- One of two side walls of an incubator chamber. It also carries the shelves.
- It is 504 mm deep and 571 mm high. Its top, bottom and rear edges are welded to 1 mm neighbours. The front edge is a free rim inside a gasket, and a 2 mm flange is welded to the wall's outside 8 mm behind it. The walls' inner faces are 490 mm apart at these edges.
- Shelves are 470 mm wide with plain lower edges at both sides. They slide in from the front and must be placeable in steps of 50 mm.
- Load: 35 N down on each side of a shelf.
- An 18 mm wide flexible heater band is stuck to the outside, running back and forth between the shelf supports. These runs need flat metal. From one run to the next the band crosses a support, near one end.
- Inside: 37 °C and saturated air, 180 °C when baked, wiped with 70 % ethanol. No crevices.
- 4,000 pieces a year.

Bolted racks would leave crevices, so the supports are pressed into the wall itself. First a broad field rises 8 mm, which brings the two walls to 474 mm apart and guides a 470 mm shelf with 2 mm a side. Eleven ribs then rise another 9 mm. They leave 456 mm between them, so each shelf edge has 7 mm of rib beneath it.

The ribs are 26 mm wide at a 50 mm pitch. That leaves 24 mm outside between them, of which about 20 mm is flat after the radii, enough for the heater band's runs. Where the band crosses a rib, it follows the slopes and radii of the hollow. Slopes of 50° and radii of 3 to 4 mm let 1 mm stainless 304 form without tearing, and wipe clean.

The border stays flat, about 30 mm at front and back and 6.6 mm above and below, so the sheets butt for TIG welding and the flange lies close to the wall. The pattern is symmetrical, so one press tool makes both walls.

CAD program (CadQuery, mm):

```python
"""Chamber side, laid flat: x is depth, y is height, and z points into the chamber from the wall's outer face."""

import cadquery as cq
from math import radians, tan

T = 1
ROOM_D = 523
ROOM_H = 665
RIM = 4
LEG = 48
BACK_DEEP = 24
WRAP_L = RIM + ROOM_D + T - BACK_DEEP
FIELD_L, FIELD_H, FIELD_RISE = 440, 554, 8
RIBS, RIB_PITCH, RIB_L, RIB_W, RIB_RISE, RIB_SLOPE = 11, 50, 410, 26, 9, 50


def pressing(w, h, levels, skin):
    """The form under a pressed sheet, up to `skin` above its underside.
    Each level is (places, length, width, corner, rise, slope, root radius, top radius) and stands on the one before."""
    z = skin
    form = cq.Workplane("XY", origin=(0, 0, -20)).box(w, h, 20 + skin, centered=(True, True, False))
    for places, length, width, corner, rise, slope, root, crest in levels:
        more = skin * tan(radians(slope / 2))
        outline = (
            cq.Sketch()
            .push(places)
            .rect(length + 2 * more, width + 2 * more)
            .reset()
            .vertices()
            .fillet(corner + more)
        )
        raised = cq.Workplane("XY", origin=(0, 0, z)).placeSketch(outline).extrude(rise, taper=90 - slope)
        form = form.union(raised)
        land = form.faces("|Z").filter(lambda f: abs(f.Center().z - z) < 0.01).val()
        form = form.newObject([e for wire in land.innerWires() for e in wire.Edges()]).fillet(root - skin)
        form = form.edges(">Z").fillet(crest + skin)
        z += rise
    return form


SIDE_H = ROOM_H + 2 * T - 2 * LEG


def side_form(skin):
    ribs = [(0, RIB_PITCH * (k - RIBS // 2)) for k in range(RIBS)]
    return pressing(WRAP_L, SIDE_H, [([(0, 0)], FIELD_L, FIELD_H, 24, FIELD_RISE, 50, 4, 3),
                                     (ribs, RIB_L, RIB_W, 12, RIB_RISE, RIB_SLOPE, 4, 3)], skin)


side = side_form(T).cut(side_form(0))

result = side
```
